Job: hold the outer race of a crossed roller bearing in the housing of a leg joint, and support the joint's stop pin close to where it is hit.

Datum: the race's exposed face, on the bearing's axis.
- Outer race 65 mm outside; the turning inner race reaches 51.5 mm. The link's hub, 47 mm across, passes through.
- The housing's end face is 84 mm across and lies 0.2 mm below the datum. It has eight M3 threads, 8 mm deep, on a 37.2 mm radius, the first 22.5 deg from the pin.
- Stop pin: 6 mm, on the same radius, set in the housing. The link strikes it 6.5 mm above the datum with 2.2 kN, from 82 N m.
- Four long screws with 5.5 mm heads must pass through from outside, on a 40 mm radius at 45 deg from the pin.
- The turning link leaves 4 mm of height and a bore of 86 mm.
- 400 a year.

The ring must press on the race before it meets the housing. It is a flat disc, 84 mm across and 3 mm thick, and the 0.2 mm gap below it sees to that. The gap doesn't keep all the clamp force on the bearing: the screws pull 5.2 mm outside the race's bevelled edge and 4.8 mm inside the rim, and at about 200 N each they have dished the disc until its rim rests on the housing. Of any further force the race gets 4.8 / 10 = 48 %. At 1.5 kN a screw it is held by 8 × (0.2 + 0.48 × 1.3) = 6.6 kN, out of 12 kN. Its 56 mm bore overlaps the race by 4.5 mm and clears the turning parts.

The pin settles the material. Held by the housing alone, it bends over 6.7 mm: 2.2 kN × 6.7 / 21.2 mm³ = 700 MPa. A reamed 6.03 mm hole in the ring shortens that to 3.5 mm and about 360 MPa. The hole's edge takes the load, so the ring is 7075.

The eight M3 holes are countersunk, because the link turns 1 mm above. The four 6 mm passages break through the rim as open notches.

A flat part suits laser cutting. Countersinks and the pin's hole follow in a jig, then tumbling and anodising.

CAD program (build123d, mm):

```python
"""Bearing ring. Clamps the crossed roller bearing's outer ring, and steadies the stop pin.

The race's exposed face, the brief's datum, is at z = 9 here, and what the brief calls above it lies toward -z.
"""

import math
from build123d import *

CLEAR = {2: 2.4, 2.5: 2.9, 3: 3.4, 4: 4.5, 5: 5.5, 6: 6.6, 8: 9}
SUNK_HEAD = 2.24  # ISO 10642 head, in thread diameters
PIN_FIT = 0.03
NOSE_R = 42
ROLLER_Z = 9
RING_T, RING_BORE, RING_SCREW_R, RING_SCREWS = 3, 56, 37.2, 8
STOP_PIN_D = 6
CAP_SCREW_R = 40
HIGH = (Align.CENTER, Align.CENTER, Align.MAX)


def sin(degrees):
    return math.sin(math.radians(degrees))


def cos(degrees):
    return math.cos(math.radians(degrees))


def around(radius, count, start=0):
    return [(radius * cos(start + k * 360 / count), radius * sin(start + k * 360 / count)) for k in range(count)]


def disc(diameter, x=0, y=0):
    return Face(Wire.make_circle(diameter / 2, Plane((x, y, 0))))


def slab(face, z0, z1, mode=Mode.ADD, plane=Plane.XY):
    extrude(plane.offset(z0).location * face, amount=z1 - z0, dir=plane.z_dir, mode=mode)


def pocket(face, z0, z1, plane=Plane.XY):
    slab(face, z0, z1, Mode.SUBTRACT, plane)


def mouths(points, level, way, plane=Plane.XY):
    """Places at points of a plane's level, whose z looks out of the work: along the plane's z (way 1) or against it."""
    return [plane.location * Location((x, y, level), (0 if way > 0 else 180, 0, 0)) for x, y in points]


def drill(places, diameter, depth):
    with Locations(*places):
        Cylinder(diameter / 2, depth, align=HIGH, mode=Mode.SUBTRACT)


def countersink(places, size, depth):
    drill(places, CLEAR[size], depth)
    with Locations(*places):
        Cone(CLEAR[size] / 2, SUNK_HEAD * size / 2, (SUNK_HEAD * size - CLEAR[size]) / 2, align=HIGH, mode=Mode.SUBTRACT)


RING_HOLES = around(RING_SCREW_R, RING_SCREWS, 180 / RING_SCREWS)
CAP_HOLES = around(CAP_SCREW_R, 4, 45)

with BuildPart() as ring:
    slab(disc(2 * NOSE_R), ROLLER_Z - RING_T, ROLLER_Z)
    pocket(disc(RING_BORE), ROLLER_Z - RING_T, ROLLER_Z)
    countersink(mouths(RING_HOLES, ROLLER_Z - RING_T, -1), 3, RING_T)
    drill(mouths(CAP_HOLES, ROLLER_Z, 1), 6, RING_T)
    drill(mouths([(RING_SCREW_R, 0)], ROLLER_Z, 1), STOP_PIN_D + PIN_FIT, RING_T)

result = ring.part
```
